- The moving plate of a guided air cylinder: it ties three rods together and carries the tool.
- Datum: centre of the underside, z toward the tool.
- Piston rod on the axis: end 14.97 mm, M8 low-head screw, head 13 x 5 mm, preloaded to 10 kN.
- Guide rods at (-31, -31) and (31, 31): ends 9.99 mm, M6 screws, heads 10 x 6 mm. The rods have to stay parallel.
- Tool: 22 H9 centring recess; on a 50 mm circle, two M6 threads on the guides' diagonal and two 6 H8 holes on the other. No screw head may stand out of the tool's face.
- At (31, -31) and (-31, 31), M8 bolts with 13 mm heads are put through to the body below.
- The body has six T-slots for size 8 proximity switches, two each in its +x, -x and +y faces, 7 mm either side of the middle: 6.5 mm wide, floors 38.3 mm from the axis. The plate has to leave their ends open.
- Room: 105 mm square.
- Loads: 3.1 kN of thrust, about 7 kN of impact through the piston rod, 5 N m of turning.
- 5,000 a year.

Three rods enter this plate and must run freely in fixed bushes, so the distances between their pilots matter most. The plate is milled from 6061-T6, with all three pilots bored in the same set-up.

The thickness follows from the middle: a 6 mm recess that hides the 5 mm screw head, 4 mm of web, and a 2 mm pilot make 12 mm. Under the head about 69 mm² bears the 10 kN, at 145 MPa, which 6061-T6 carries. The guide screws sink 6.5 mm and leave webs of 3.5 mm.

The guides' pilots are 10 mm, only 0.01 mm over the rod ends, so the rods are located without an alignment step. Holes of 15 mm pass the M8 bolts' heads. The outline is 86 mm square, with corners of 12.8 mm radius about the corner holes. Six T-shaped notches in three of its sides have R1.3 inside corners, for the cutter.

The part in FreeCAD (millimetres):

```python
"""Yoke."""

import math
import FreeCAD as App
import Part
from FreeCAD import Vector

PATTERN = 62  # square of the four corner holes
EDGE = 0.3  # broken edges
SLOT_PITCH, SLOT_W, SLOT_MOUTH, SLOT_R = 14, 6.5, 5.3, 0.4
SLOT_FLOOR, SLOT_LIP = 38.3, 41.8  # from the plate's centre
SLOT_SIDES = (-90, 0, 90)
NOTCH_R = 1.3  # inside corners of the yoke's slots, which are milled
YOKE_W, YOKE_T, YOKE_CORNER_R = 86, 12, 12.8
RECESS_D, RECESS_EDGE = 22, 0.7  # H9 centring for the tool
RECESS_DEPTH = 6
TOOL_CIRCLE = 50
TOOL_THREAD_D = 6
TOOL_DOWEL_D = 6
ACCESS_D = 15  # passes the head of an M8 bolt on its way to the body below
GUIDE_SCREW_SEAT_D, GUIDE_SCREW_SEAT = 10.5, 6.5
PILOT = 2  # depth to which the rods enter the yoke
GUIDE_D = 10
NECK_D = 15
ROD_THREAD_D = 8
GUIDE_THREAD_D = 6
CLEARANCE = {6: 6.6, 8: 9}
CORNER = PATTERN / 2
CORNERS = [(-CORNER, -CORNER), (CORNER, -CORNER), (CORNER, CORNER), (-CORNER, CORNER)]
GUIDES, FRONT_SCREWS = CORNERS[0::2], CORNERS[1::2]
TOOL_AT = TOOL_CIRCLE / 2 * math.cos(math.radians(45))
TOOL_THREADS = [(-TOOL_AT, -TOOL_AT), (TOOL_AT, TOOL_AT)]
TOOL_DOWELS = [(TOOL_AT, -TOOL_AT), (-TOOL_AT, TOOL_AT)]
Z_AXIS = Vector(0, 0, 1)


def half_section(*points):
    """A half section for revolving about Z, from (radius, z) corners."""
    corners = [Vector(r, 0, z) for r, z in points]
    return Part.Face(Part.makePolygon(corners + corners[:1]))


def hole(d, depth, lead=0.0, far_lead=0.0):
    """The room of a hole that runs down from z = 0, with chamfered mouths."""
    r = d / 2
    points = [(0, 0), (r + lead, 0), (r, -lead), (r, far_lead - depth), (r + far_lead, -depth), (0, -depth)]
    return half_section(*dict.fromkeys(points)).revolve(Vector(0, 0, 0), Z_AXIS, 360)


def from_above(z, places=((0, 0),)):
    """Places of holes that are cut down from a face at z."""
    return [App.Placement(Vector(x, y, z), App.Rotation()) for x, y in places]


def from_below(z, places=((0, 0),)):
    """Places of holes that are cut up from a face at z."""
    return [App.Placement(Vector(x, y, z), App.Rotation(Vector(1, 0, 0), 180)) for x, y in places]


def yoke_outline():
    """A square whose corners are arcs about the corner holes."""
    face = YOKE_W / 2
    end = CORNER + math.sqrt(YOKE_CORNER_R**2 - (face - CORNER) ** 2)
    middle = CORNER + YOKE_CORNER_R * math.cos(math.radians(45))
    side = Part.LineSegment(Vector(face, -end, 0), Vector(face, end, 0)).toShape()
    corner = Part.Arc(Vector(face, end, 0), Vector(middle, middle, 0), Vector(end, face, 0)).toShape()
    edges = [e.rotated(Vector(0, 0, 0), Z_AXIS, turn) for turn in (0, 90, 180, 270) for e in (side, corner)]
    return Part.Face(Part.Wire(edges))


def sensor_slot(width, inside_r):
    """One T-slot in the +y face of a profile of this width, with rounded lips. It runs out well beyond the face."""
    face, under_lip = width / 2, SLOT_LIP - (SLOT_W - SLOT_MOUTH) / 2
    side = [(SLOT_W / 2, SLOT_FLOOR), (SLOT_W / 2, under_lip), (SLOT_MOUTH / 2, SLOT_LIP), (SLOT_MOUTH / 2, face), (SLOT_MOUTH, face), (SLOT_MOUTH, face + SLOT_MOUTH)]
    corners = [Vector(x, y, 0) for x, y in side + [(-x, y) for x, y in reversed(side)]]
    slot = Part.Face(Part.makePolygon(corners + corners[:1])).extrude(Vector(0, 0, YOKE_T))
    for w, r in ((SLOT_MOUTH, SLOT_R), (SLOT_W, inside_r)):
        upright = [e for e in slot.Edges if abs(e.CenterOfMass.z - YOKE_T / 2) < 0.01]
        slot = slot.makeFillet(r, [e for e in upright if abs(abs(e.CenterOfMass.x) - w / 2) < 0.01])
    return slot


def sensor_slots(width, inside_r=SLOT_R):
    """All six T-slots."""
    slot = sensor_slot(width, inside_r)
    return [
        slot.translated(Vector(x, 0, 0)).rotated(Vector(0, 0, 0), Z_AXIS, turn)
        for turn in SLOT_SIDES
        for x in (-SLOT_PITCH / 2, SLOT_PITCH / 2)
    ]


def cut_holes(body, room, places):
    """The body with the room of a hole cut out at each place."""
    for place in places:
        body = body.cut(room.transformed(place.toMatrix()))
    return body


yoke = yoke_outline().extrude(Vector(0, 0, YOKE_T))
yoke = yoke.makeChamfer(EDGE, [e for e in yoke.Edges if e.BoundBox.ZLength < 0.01])
for notch in sensor_slots(YOKE_W, NOTCH_R):
    yoke = yoke.cut(notch)

# Piston rod and guide rods: screw seats above, pilots below
yoke = cut_holes(yoke, hole(RECESS_D, RECESS_DEPTH, RECESS_EDGE), from_above(YOKE_T))
yoke = cut_holes(yoke, hole(CLEARANCE[ROD_THREAD_D], YOKE_T), from_above(YOKE_T))
yoke = cut_holes(yoke, hole(NECK_D, PILOT, EDGE), from_below(0))
yoke = cut_holes(yoke, hole(GUIDE_SCREW_SEAT_D, GUIDE_SCREW_SEAT, EDGE), from_above(YOKE_T, GUIDES))
yoke = cut_holes(yoke, hole(CLEARANCE[GUIDE_THREAD_D], YOKE_T), from_above(YOKE_T, GUIDES))
yoke = cut_holes(yoke, hole(GUIDE_D, PILOT, EDGE), from_below(0, GUIDES))

# Passages for the M8 bolts, and the holes for the tool
for d, places in ((ACCESS_D, FRONT_SCREWS), (TOOL_THREAD_D, TOOL_THREADS), (TOOL_DOWEL_D, TOOL_DOWELS)):
    yoke = cut_holes(yoke, hole(d, YOKE_T, EDGE, EDGE), from_above(YOKE_T, places))

result = yoke.removeSplitter()
Part.show(result)
```
